A flux hopper of thin sheet hangs from one upright side, and that side is your part. Datum: the fold at the bottom of the hopper's sheet, taken as a sharp corner, and the middle of its width.

The hopper's two flanks are 1.5 mm sheet, with outer faces 160 mm apart. Its sloping floor meets your part 36 mm above the datum, and the top rim sits at 388 mm. All of them are welded to it.

On the outside a thick steel pad is welded on, with two M8 threads 45 mm apart. They lie 70 and 111 mm up, 60 and 42 mm off the middle to the rear. The hopper hangs by these alone. Full, it weighs 180 N, centred about 100 mm inside your part, and it shakes when the boom travels. The seams must keep dry flux in. 40 a year.

All the hopper's weight turns about this wall: 180 N at 100 mm is 18 N m, brought in through one small pad. In the 1.5 mm sheet of the flanks the pad would flex the wall at every jolt and work at its welds. Bending stress falls with the square of the thickness, so I double it to 3 mm, which brings the stress down to a quarter and adds about 0.7 kg.

Otherwise it stays a plain rectangle of DC01, 160 × 355 mm, laser cut without a fold or a hole. Its width covers the edges of both flanks, so all seams can be laid from outside. It reaches from 33 mm above the datum up to the rim at 388 mm.

The pad brings the threads, so nothing pierces the wall and no flux leaks there. It is painted with the finished hopper.

CAD program (CadQuery, mm):

```python
"""Hopper wall, drawn lying flat: y counts up from the fold at the hopper's bottom, x from the middle of its width, and z = 0 is the inner face."""

import cadquery as cq

HOPPER_D = 157
HOPPER_H = 388
HOPPER_FLOOR = 36
HOPPER_T = 1.5
HOPPER_WALL_T = 3

wall = (
    cq.Workplane("XY")
    .moveTo(0, HOPPER_FLOOR - HOPPER_WALL_T)
    .box(
        HOPPER_D + 2 * HOPPER_T,
        HOPPER_H - HOPPER_FLOOR + HOPPER_WALL_T,
        HOPPER_WALL_T,
        centered=(True, False, False),
    )
)

result = wall
```
